- Carries a drive wheel on its free end and takes torque from a hollow-shaft gearhead. Damp tunnel air, no relubrication.
- Positions along the axis, from the wheel's middle:
  - wheel hub, −20 to 20, bore 12, 4 mm keyway
  - sealed bearing 6001 (12 × 28 × 8), 23 to 31, free to float in its housing
  - loose spacer, 31 to 63
  - gearhead sleeve, 63 to 118.5, bore 12, 4 mm keyway; it locates the shaft endwise
- Keys are 4 × 4 × 20. Each end is held by an M5 screw with a wide washer.
- The wheel presses on a rail with 200 N and pulls with 50 N, briefly 260 and 100; 2 N m at 250 rpm, both ways, briefly 4.
- The wheel must come off without disturbing the bearing.
- Yearly need: 120.

The wheel overhangs the bearing, so bending governs. At the short peak √(260² + 100²) = 279 N at 27 mm gives 7,520 N mm, and on 12 mm diameter that is 44 MPa. Stainless 303 carries it in rotation and needs no paint in damp air.

One 16 mm collar, from 20 to 23, separates the two clamped stacks. The hub is drawn against one side of it, and bearing, spacer and gearhead sleeve against the other. The wheel's screw can therefore come out while the bearing stays put.

The shaft stops half a millimetre inside the hub's face and inside the sleeve's, so the washers clamp those parts. That makes it 137.5 long. It is turned on a centre and its seats are ground: 12 with a k5 fit for the bearing, 11.97 under hub and sleeve so that both slide on. The two keyways are milled 2.5 deep and 3.98 wide, which holds the keys tight.

The part in CadQuery (millimetres):

```python
"""Drive shaft."""

import cadquery as cq

PITCH = {2.5: 0.45, 3: 0.5, 4: 0.7, 5: 0.8, 6: 1, 8: 1.25, 10: 1.5, 12: 1.75, 16: 2}
WHEEL_W = 40
SHAFT_COLLAR = 23
KEY_SEAT = 3.98  # P9
KEY = 4
KEY_L = 20
KEY_X = (6, 92)
KEY_DEPTH = 2.5
DRIVE_SHAFT = (0.5 - WHEEL_W / 2, [(11.97, WHEEL_W / 2), (16, SHAFT_COLLAR), (12, 31), (11.97, 118)])  # k5 for a 6001 bearing


def tapped(d, depth):
    """Cutter for a blind tapped hole from the origin down, with the drill that goes first."""
    first, deep = d - PITCH[d], depth + 2 * PITCH[d]
    return (
        cq.Workplane("XZ")
        .polyline([(0, 0), (d / 2, 0), (d / 2, -depth), (first / 2, -depth), (first / 2, -deep), (0, -deep - 0.3 * first)])
        .close()
        .revolve(360, (0, 0, 0), (0, 1, 0))
    )


def turned(sizes, edge=0.4):
    """Revolves a turned piece about z, with lead-in chamfers on the ends and the collar."""
    start, [(wheel, z1), (collar, z2), (seat, z3), (journal, end)] = sizes
    outline = [
        (0, start),
        (wheel / 2 - edge, start),
        (wheel / 2, start + edge),
        (wheel / 2, z1),
        (collar / 2 - edge, z1),
        (collar / 2, z1 + edge),
        (collar / 2, z2 - edge),
        (collar / 2 - edge, z2),
        (seat / 2, z2),
        (seat / 2, z3),
        (journal / 2, z3),
        (journal / 2, end - edge),
        (journal / 2 - edge, end),
        (0, end),
    ]
    return cq.Workplane("XZ").polyline(outline).close().revolve(360, (0, 0, 0), (0, 1, 0))


SHAFT_END = DRIVE_SHAFT[1][-1][1]

shaft_hole = tapped(5, 12)

# keyways, DIN 6885
keyways = (
    cq.Workplane("YZ")
    .workplane(offset=6 - KEY_DEPTH)
    .pushPoints([(0, z) for z in KEY_X])
    .slot2D(KEY_L, KEY_SEAT, 90)
    .extrude(KEY)
)

result = (
    turned(DRIVE_SHAFT)
    .cut(shaft_hole.translate((0, 0, SHAFT_END)))
    .cut(shaft_hole.rotate((0, 0, 0), (1, 0, 0), 180).translate((0, 0, DRIVE_SHAFT[0])))
    .cut(keyways)
)
```
